- Housing of a small reducer in a prosthetic hand. It stands still in use; when a catch is lifted it must spin freely and so slacken the grip.
- Room: a pocket 19 mm across and 20.8 mm deep. Datum: its floor.
- It carries, on one axis: a hardened ring, 17.27 mm outside, from 0.2 to 10.15 mm; a flanged ball bearing 5 x 8 x 2.5 mm, from 11 to 13.5 mm, flange 9.2 x 0.6 mm at the lower end; a 16.8 mm washer from 13.6 to 13.9 mm; a ring gear, 16.96 mm outside, from 13.9 to 17.1 mm.
- Inside the hardened ring lies a coil spring, 15.6 mm outside, which the drum must keep below 10.15 mm. Within the spring turn parts 13.1 mm across, which reach up to 10.55 mm and must run clear.
- Catch: a round collar 7 mm across, its axis 11.5 mm from the drum's, from 18.9 to 20.7 mm. It should catch again within an eighth of a turn.
- Load: 0.94 N m on the catch.
- Traction oil round the hardened ring, grease at the gears; sealed in; 200 a year.

The pocket leaves little metal round a 17.27 mm ring, so the drum has to be steel. I turn it from tempered 42CrMo4, 18.94 mm outside, which gives 0.03 mm of clearance all round and a wall of 0.82 mm at the hardened ring.

The bores step in from both ends to a web that holds the bearing. The hardened ring goes in from below and the washer and gear from above. The bearing's flange stops on the web, so the bearing can't be pushed through.

The catch works in the upper rim. Eight notches of 7.1 mm are plunged there, one every 45 degrees. Each takes up 32 degrees at the outside, which leaves lands 2.1 mm wide. A ninth notch would cut them to 1.3 mm. The collar meets the notch's outer edge at a lever of about 8.4 mm, so 0.94 N m becomes 112 N. The notch floor lies 0.3 mm below the collar, so the collar never rests on it.

CAD program (CadQuery, mm):

```python
"""Drum. z = 0 lies 2.8 mm above the pocket's floor."""

import cadquery as cq

SEAT_PRESS = 0.006
DRUM = (-2.7, [(18.94, 17.9)], [(17.3, 7.35), (13.6, 8.8), (8 - SEAT_PRESS, 10.8), (17, 17.9)])
DRUM_NOTCHES, NOTCH_FLOOR, NOTCH_D, RELEASE_R = 8, 15.8, 7.1, 11.5

edge = 0.2
start, outside, bore = DRUM
outer, top = outside[0][0] / 2, outside[0][1]
(skirt, z1), (step, z2), (seat, z3), (mouth, _) = [(d / 2, z) for d, z in bore]

# Half the section, as (radius, z), with its outer corners chamfered
profile = [
    (outer - edge, start), (outer, start + edge),
    (outer, top - edge), (outer - edge, top),
    (mouth + edge, top), (mouth, top - edge),
    (mouth, z3),
    (seat + edge, z3), (seat, z3 - edge),
    (seat, z2 + edge), (seat + edge, z2),
    (step, z2),
    (step, z1 + edge), (step + edge, z1),
    (skirt, z1),
    (skirt, start + edge), (skirt + edge, start),
]

drum = cq.Workplane("XZ").polyline(profile).close().revolve(360, (0, 0, 0), (0, 1, 0))

notches = (
    cq.Workplane("XY", origin=(0, 0, NOTCH_FLOOR))
    .polarArray(RELEASE_R, 0, 360, DRUM_NOTCHES)
    .circle(NOTCH_D / 2)
    .extrude(NOTCH_D)
)

result = drum.cut(notches)
```
